Job: the pointed outer end of a toy spider's leg. It hangs in the air while the toy rolls along, and must look like a strong, curved claw. Measures are in mm, r from the hip's upright axis, z from the floor.

- It mounts on the leg's middle section, a bar 7.2 wide at its underside with sides leaning in 0.75°. The bar's underside is at z = 40.3 and its top at z = 52 where r = 80; it ends at r = 88.9.
- From r = 82.2 outward the bar's top is flat at z = 47, with a vertical 3.05 hole, 7.5 deep, at r = 85.3.
- The tip stays at least 5 above the floor and within r = 130, so that the toy fits its box.
- Knocks of up to 25 N sideways at mid-length.
- It should be light, since the leg falls back by its own weight on a free hinge.
- 800,000 a year.

Seen from above and from the side the claw looks solid; from below it is a shell. That keeps it light and lets an ABS moulding cool evenly. Its sides lean 2.5°, so the core draws straight down and the parting follows the lower edge.

The width falls from 11.4 mm at the root to about 4 mm at the tip, which ends 6.6 mm above the floor and about 120 mm from the hip. Side walls are about 1.3 mm. Three cross ribs, 1.1 mm thick, tie them together.

At the root the hollow narrows to two cheeks that fit the bar, 7.35 mm apart at its underside, and a 2.9 mm peg enters the bar's hole. Peg and cheeks align the claw while cement sets. A sideways knock of 25 N then presses on the cheeks, and the peg need not carry it alone.

The part in CadQuery (millimetres):

```python
"""Claw."""

import math
import cadquery as cq

THIN = 1.5
DRAFT = 0.75
KNEE_W = 10.9
LINK = [(49, 37.2, 58, 3.6, 0.9, 0.9), (58, 38.8, 57.7, 3.6, 0.9, 0.9), (68, 40.3, 55.9, 3.6, 0.9, 0.9), (80, 40.3, 52, 3.6, 0.9, 0.9), (89, 39, 48, 3.6, 0.9, 0.9)]
LINK_PEGS, LINK_PEG_D = [(52.6, 51), (85.3, 47)], 3  # distance, z of the socket's top
CLAW = [(79, 39.1, 60, 5.7, 2.6, 2.6), (84, 37.1, 57.6, 5.7, 2.7, 2.8), (90, 34.2, 53.2, 5.5, 2.8, 3.1), (98, 28.8, 45.3, 5, 2.7, 3.5),
        (106, 20, 35.1, 4.2, 2.3, 3.8), (113, 9.5, 22.7, 3.2, 1.7, 3.6), (120.5, -3, 5.8, 1.9, 1, 2.8)]
CLAW_ROOT, CLAW_TOP, CLAW_LEAN, TIP_Z = 79.6, 58.4, 2.5, 6.6
CLAW_RIBS = [(89.7, 37), (98, 31.5), (106, 22.5)]  # distance, z of the lower edge


def pin(d, root, tip, at, draft=DRAFT):
    """A drafted round hanging from its root, d across at the tip."""
    wide = d / 2 + (root - tip) * math.tan(math.radians(draft))
    return cq.Workplane(obj=cq.Solid.makeCone(d / 2, wide, root - tip, cq.Vector(*at, tip), cq.Vector(0, 0, 1)))


def block(w, l, root, tip, at=(0, 0), draft=DRAFT):
    """A drafted block hanging from its root, w by l at the tip."""
    grow = 2 * (root - tip) * math.tan(math.radians(draft))
    down = cq.Plane(origin=(*at, root), xDir=(1, 0, 0), normal=(0, 0, -1))
    return cq.Workplane(down).rect(w + grow, l + grow).extrude(root - tip, taper=draft)


def sideways(points, half):
    """A side view (distance, z), drawn out to both sides."""
    return cq.Workplane("XZ").polyline(points).close().extrude(half, both=True)


def limb(rows, lean=DRAFT):
    """A loft through upright sections with drafted sides and round upper corners."""
    sections = []
    for r, under, over, half, across, down in rows:
        top = half - (over - under) * math.tan(math.radians(lean))
        section = (
            cq.Workplane("YZ", origin=(r, 0, 0))
            .moveTo(half, under)
            .lineTo(top, over - down)
            .bezier([(top, over), (top - across, over)], includeCurrent=True)
            .lineTo(across - top, over)
            .bezier([(-top, over), (-top, over - down)], includeCurrent=True)
            .lineTo(-half, under)
            .close()
        )
        sections.append(section.val())
    return cq.Workplane(obj=cq.Solid.makeLoft(sections))


def hollow(width, top):
    """A drafted pocket from below; it has its width at the height top."""
    lean = math.tan(math.radians(DRAFT))
    low, high = width / 2 + (top + 20) * lean, width / 2 - 30 * lean
    return cq.Workplane("YZ").polyline([(-low, -20), (low, -20), (high, top + 30), (-high, top + 30)]).close().extrude(130)


def claw_hollow(wall=THIN):
    rows = [(r - 0.5 * (k == 0), under - 12, over - wall * (1.25 + 0.2 * k), half - wall + 0.7, 1 - 0.13 * k, 1.2) for k, (r, under, over, half, *_) in enumerate(CLAW)]
    window = LINK[3][2] + 0.15
    return limb(rows, CLAW_LEAN).intersect(
        sideways([(77, -30), (119.5 - wall, -30), (118.2 - wall, 60), (CLAW_ROOT + wall + 0.9, CLAW_TOP - 0.5 - wall), (CLAW_ROOT + wall + 0.6, window), (77, window)], 8)
    )


def claw_limits():
    return sideways([(CLAW_ROOT - 0.5, TIP_Z), (125, TIP_Z), (125, CLAW_TOP), (CLAW_ROOT + 3.5, CLAW_TOP), (CLAW_ROOT + 0.7, CLAW_TOP - 1)], 8)


r, top = LINK_PEGS[1]
cheeks = sideways([(70, -30), (CLAW_RIBS[0][0], -30), (CLAW_RIBS[0][0], 70), (70, 70)], 8).cut(hollow(2 * LINK[3][3] + 0.15, LINK[3][1]))

# hollow underside; peg and cheeks hold the link
underside = claw_hollow()
for at, edge in CLAW_RIBS:
    underside = underside.cut(block(1.1, KNEE_W, CLAW_TOP, edge, (at, 0), 0.5))
underside = underside.cut(cheeks).cut(pin(LINK_PEG_D - 0.1, CLAW_TOP, top - 6, (r, 0), 0.5))

result = limb(CLAW, CLAW_LEAN).intersect(claw_limits()).cut(underside)
```
